Two driven wheels pull a light robot over hard floors, dry and damp, and this part gives each its grip: 0.4 N of pull dry and 0.2 N wet, under a load of 0.65 N, or 1.6 N while the robot's button is pressed. The nylon wheel has a seat 16.5 mm across with a bead 1.1 mm wide and 0.7 mm high; from the bead's middle the seat runs 1.75 mm outward and 2.75 mm inward, and the housing leaves a radius of 11 mm over 2.25 mm to either side. At 400,000 a year it must go on without glue.

The pull asks for a friction of 0.4 / 0.65 = 0.6 on a dry floor, which natural rubber should give and a bare nylon wheel would not. It is moulded as a closed ring, so there is no joint to open.

The bore is 15.8 mm, so the tyre is stretched by 4% on its 16.5 mm seat and holds by its own tension. A groove takes the wheel's bead and keeps the tyre from walking off sideways. It is 0.15 mm deeper than the bead is high.

The tyre is 20 mm across when free and grows to 20.6 mm on the wheel, which leaves 0.7 mm to the housing. It is 3.5 mm wide, with 0.5 mm free at either side. The outer corners are rounded by 0.9 mm. Its section is the same from both sides, so it cannot be fitted the wrong way round.

CAD program (CadQuery, mm):

```python
"""Tyre. Stretched 4% over its wheel; its groove takes the wheel's bead."""

import cadquery as cq

TYRE_D = 20
TYRE_BORE = 15.8
TYRE_W = 3.5
BEAD_W = 1.1
BEAD_H = 0.7
EDGE_R = 0.9


r, low, high = TYRE_BORE / 2, (TYRE_W - BEAD_W) / 2, (TYRE_W + BEAD_W) / 2
tyre = (
    cq.Workplane("XY")
    .circle(TYRE_D / 2)
    .extrude(TYRE_W)
    .edges("%CIRCLE")
    .fillet(EDGE_R)
    .cut(cq.Workplane("XY").circle(r).extrude(TYRE_W))
)
groove = cq.Workplane("XY", origin=(0, 0, low)).circle(r + BEAD_H + 0.15).extrude(high - low)

result = tyre.cut(groove)
```
